The upper jaw of our tying tool is two steel walls, 12.2 mm apart inside, with an arched throat where the stem sits. Shoots mustn't get in between the walls, so close that gap. Coordinates run from the jaw's main pin, x along the jaw, z up. The walls' throat edge is an arc of 22 mm radius about (116.5, 28.3), and the 44 mm opening must stay free.

Two cross pins are available: 4 mm at (53.3, 11.9) and 3 mm at (124.8, 59.1). A storage latch 10.6 mm wide turns on the first, and a plastic head 10 mm wide sits on the second, both between the walls. From about x = 132 forward the head itself fills the gap in the throat. The latch also needs a rest. Its front edge, when parked, is a line 4 mm ahead of the 4 mm pin's axis, falling forward at 65.6 degrees, with a light spring behind it. Only the latch's hook leg has this edge: it is 1 mm thick and lies 4.3 to 5.3 mm to one side of the middle. The spring's other leg bears on the liner, at about (73, 16). Wet plants, 100,000 a year.

The load is only a stem and a light latch spring, so thin sheet is enough: 0.6 mm DC01 from a progressive die, nickel plated.

The liner is a strip bent to follow the throat. Its arc has a 22.8 mm radius about the same centre, so it stays 0.8 mm behind the walls' edges and takes nothing from the 44 mm opening. The strip is 9.6 mm wide, which leaves 1.3 mm a side, too narrow for a shoot.

At each end it grows flanges, 12 mm wide over all, that fit between the walls with 0.1 mm a side. Their ears hang on the two pins already there, through 4.2 and 3.2 mm holes, so the liner needs no fastener of its own. Inside the ears 10.8 mm is left, which passes both the latch and the head.

The strip's rear end runs on to about (61.8, 2.8), where it just meets the parked latch's edge and stops it. It catches 0.5 mm of the hook leg's 1 mm, and still 0.4 mm when the latch has drifted the 0.1 mm that the ears allow, which holds against a light spring. That spring's other leg lies on the strip between the rear ears.

CAD program (CadQuery, mm):

```python
"""Liner. Lines the throat; its rear end stops the latch."""

from math import atan2, cos, degrees, radians, sin, tan
import cadquery as cq


def off(point, angle, along, left=0):
    """The point that lies so far along a direction from another, and so far to its left."""
    c, s = cos(radians(angle)), sin(radians(angle))
    return point[0] + along * c - left * s, point[1] + along * s + left * c


def meet(p, a, q, b):
    """Where two lines cross, each given by a point and a direction."""
    return off(p, a, ((q[0] - p[0]) * sin(radians(b)) - (q[1] - p[1]) * cos(radians(b))) / sin(radians(b - a)))


def heading(p, q):
    return degrees(atan2(q[1] - p[1], q[0] - p[0]))


def place(point, angle=0):
    """A frame at a point of the side view, turned nose up by the angle."""
    return cq.Location(cq.Vector(point[0], 0, point[1]), cq.Vector(0, 1, 0), -angle)


def seen(frame, point, base=cq.Location()):
    """A point of one frame's side view in another's."""
    x, _, z = (base.inverse * frame * place(point)).toTuple()[0]
    return x, z


MAIN = (0, 20)
ARM_OPEN = 28
MAG_SUNK = 2
REACH, DROP = 140.5, 6.5  # the plastic head's origin: so far ahead of the main pin, and so far below it
LEVER_PIN = (53.3, 11.9)
LATCH_SLOPE = -16
PIN_HOLE = 3.2
BIG_HOLE = 4.2
ARM = place(MAIN, ARM_OPEN)
HEAD = ARM * place((REACH, -DROP))  # the plastic head's frame, from which HEAD_PINS count
LATCH = place(seen(ARM, LEVER_PIN), LATCH_SLOPE)
SHUT_PIN = seen(place(MAIN, MAG_SUNK), LEVER_PIN)
FRAME_T = 1.2
CATCH, CATCH_UNDER = (54, 58), 13.8  # tab of the tool's frame that the latch hooks under when the tool is shut: its x from the main pin, and its underside's height above the frame's underside, as in MAIN
THROAT, THROAT_R = (116.5, 28.3), 22
HEAD_PINS = [(0.5, 14.2), (-15.7, 65.6)]
LINER_T, LINER_HALF, LINER_KNEE, LINER_SLOPES = 0.6, 6, (63, 3.3), (49.3, 35.5, -25)
SHANK_W = 4
LATCH_THROW = 11
LATCH_SHUT = place(SHUT_PIN, LATCH_SLOPE - ARM_OPEN + MAG_SUNK)
SHANK = heading((0, 0), seen(cq.Location(), (CATCH[1], CATCH_UNDER + FRAME_T), LATCH_SHUT)) + LATCH_THROW


def outline(plane, corners):
    """A closed wire on a workplane through corners (u, v) or (u, v, radius)."""
    wire = cq.Workplane(plane) if isinstance(plane, (str, cq.Plane)) else plane
    for i, corner in enumerate(corners):
        r = corner[2] if len(corner) > 2 else 0
        back = heading(corner, corners[i - 1])
        ahead = heading(corner, corners[(i + 1) % len(corners)])
        half = ((ahead - back + 180) % 360 - 180) / 2
        h = radians(abs(half))
        start = off(corner, back, r / tan(h))
        wire = wire.lineTo(*start) if i else wire.moveTo(*start)
        if r:
            wire = wire.threePointArc(off(corner, back + half, r / sin(h) - r), off(corner, ahead, r / tan(h)))
    return wire.close()


def strip(path, t, r=0):
    """The section of a bent sheet: one face follows the path, the metal lies to its left; r is the inside radius."""
    ways = [heading(a, b) for a, b in zip(path, path[1:])]
    right, left = [path[0][:2]], [off(path[0], ways[0], 0, t)]
    for p, a, b in zip(path[1:], ways, ways[1:]):
        inside, turn = p[2] if len(p) > 2 else r, (b - a + 180) % 360 - 180
        right.append((*p[:2], inside + t * (turn > 0)))
        left.append((*off(p, a + turn / 2, 0, t / cos(radians(turn / 2))), inside + t * (turn < 0)))
    return [*right, path[-1][:2], off(path[-1], ways[-1], 0, t), *reversed(left)]


def walls(corners, half, t):
    near = outline(cq.Workplane("XZ", origin=(0, t - half, 0)), corners).extrude(t)
    far = outline(cq.Workplane("XZ", origin=(0, half, 0)), corners).extrude(t)
    return near.add(far).combine()


def across(point, angle):
    """The plane square to a direction of the side view: u is y, v points to the direction's left."""
    return cq.Plane(
        origin=(point[0], 0, point[1]),
        xDir=(0, 1, 0),
        normal=(cos(radians(angle)), 0, sin(radians(angle))),
    )


def channel(point, angle, length, half, t, r):
    """A bent channel with its back along a line of the side view and its walls to the line's left."""
    depth = r + t + 0.1
    section = strip([(-half, depth), (-half, 0), (half, 0), (half, depth)], t, r)
    return outline(across(point, angle), section).extrude(length)


radius, knee, flat = THROAT_R + 0.8, 2 * LINER_T, LINER_HALF - 2 * LINER_T
slope, up, down = LINER_SLOPES
rise, fall = off(THROAT, up, 0, radius), off(THROAT, down, 0, radius)
pin = seen(HEAD, HEAD_PINS[1], ARM)
shank = seen(LATCH, off((0, 0), SHANK, 0, SHANK_W), ARM)
tail = meet(shank, SHANK + LATCH_SLOPE - ARM_OPEN, off(LINER_KNEE, slope, 0, LINER_T), slope)
path = [
    off(tail, slope, 0, -LINER_T),
    (*meet(LINER_KNEE, slope, rise, up), 10),
    (*meet(rise, up, fall, down), radius),
    off(fall, down, 6),
]
rear_wall = [
    off(LINER_KNEE, slope, 4, knee),
    off(LINER_KNEE, slope, 20, knee),
    (*off(LINER_KNEE, slope, 20, 5), 1),
    (*off(LEVER_PIN, 135, 7), 4),
    (*off(LEVER_PIN, 225, 7), 4),
    (*off(LINER_KNEE, slope, 4, 3), 0.5),
]
front_wall = [
    off(fall, down, 1, knee),
    off(fall, down, 6, knee),
    (*off(fall, down, 6, 5), 2),
    (*off(pin, 72, 4.6), 2.5),
    (*off(pin, 170, 4.8), 2.5),
    (*off(fall, down, 1, 2.4), 0.5),
]

liner = (
    outline("XZ", strip(path, LINER_T))
    .extrude(flat, both=True)
    .union(channel(off(LINER_KNEE, slope, 4), slope, 16, LINER_HALF, LINER_T, LINER_T))
    .union(walls(rear_wall, LINER_HALF, LINER_T))
    .union(channel(off(fall, down, 1), down, 5, LINER_HALF, LINER_T, LINER_T))
    .union(walls(front_wall, LINER_HALF, LINER_T))
    .cut(cq.Workplane("XZ").moveTo(*LEVER_PIN).circle(BIG_HOLE / 2).extrude(2 * LINER_HALF, both=True))
    .cut(cq.Workplane("XZ").moveTo(*pin).circle(PIN_HOLE / 2).extrude(2 * LINER_HALF, both=True))
)

result = liner
```
